The lower end of a metal bellows has to be closed onto a moving stem, so that the bellows can be replaced and the stem kept. Design the ring that does this.

Measure from the top of the steel block under the ring. The stem has a ground seat 32 mm in diameter, at full size from 2.5 up. Its 36 mm collar bears down 9.5 up, with a small radius in the corner; a nut clamps the ring between collar and block. The bellows is 53 mm outside and 39 inside. Its lower end is 11 up and is to be edge welded.

Inside the bellows is vacuum at 1e-7 mbar; outside is room air, which pushes ring and stem together up with about 170 N, about half of it on the ring. The ring travels 60 mm with the stem and sees a 150 °C bake. Quantity: 300 a year.

Every surface is round, so the ring is turned, from 17-4PH: it can be welded to the bellows and is hard enough to be clamped by the nut.

The body is 9.5 mm high, 32 mm inside and 53 mm outside, and fills the space between block and collar. On its outer edge stands a lip 1 mm wide and 1.5 mm high, which meets the bellows 11 mm up and is thin enough for an edge weld.

A groove in the bore, 2.7 mm wide and 1.5 mm deep, holds a 2 mm cord against the stem, squeezed by about a quarter. Its centre is 4.2 mm up, so the whole groove lies above the point where the stem reaches full size.

A 0.4 mm chamfer at the bore's top clears the radius under the collar, so the ring seats on its face.

The model, in build123d:

```python
"""End ring."""

from build123d import *

BELLOWS_OD = 53
LIP_W = 1
LIP_H = 1.5
END_RING_T = 9.5
STEM_GROOVE = (2.7, 1.5)
STEM_SEAL_Z = 4.2
END_RING_CHAMFER = 0.4  # clears the radius under the stem's collar
SEAL_D = 32


def half(points):
    """A half section (radius, height), to be revolved about z."""
    with BuildSketch(Plane.XZ, mode=Mode.PRIVATE) as section:
        Polygon(*points, align=None)
    return section.sketch


def hoop(d0, d1, z0, z1, mode=Mode.ADD):
    revolve(half([(d0 / 2, z0), (d1 / 2, z0), (d1 / 2, z1), (d0 / 2, z1)]), Axis.Z, mode=mode)


width, deep = STEM_GROOVE
with BuildPart() as ring:
    hoop(SEAL_D, BELLOWS_OD, 0, END_RING_T)
    chamfer(ring.faces().sort_by(Axis.Z)[-1].inner_wires()[0].edges(), END_RING_CHAMFER)
    hoop(BELLOWS_OD - 2 * LIP_W, BELLOWS_OD, END_RING_T, END_RING_T + LIP_H)
    hoop(SEAL_D, SEAL_D + 2 * deep, STEM_SEAL_Z - width / 2, STEM_SEAL_Z + width / 2, Mode.SUBTRACT)

result = ring.part
```
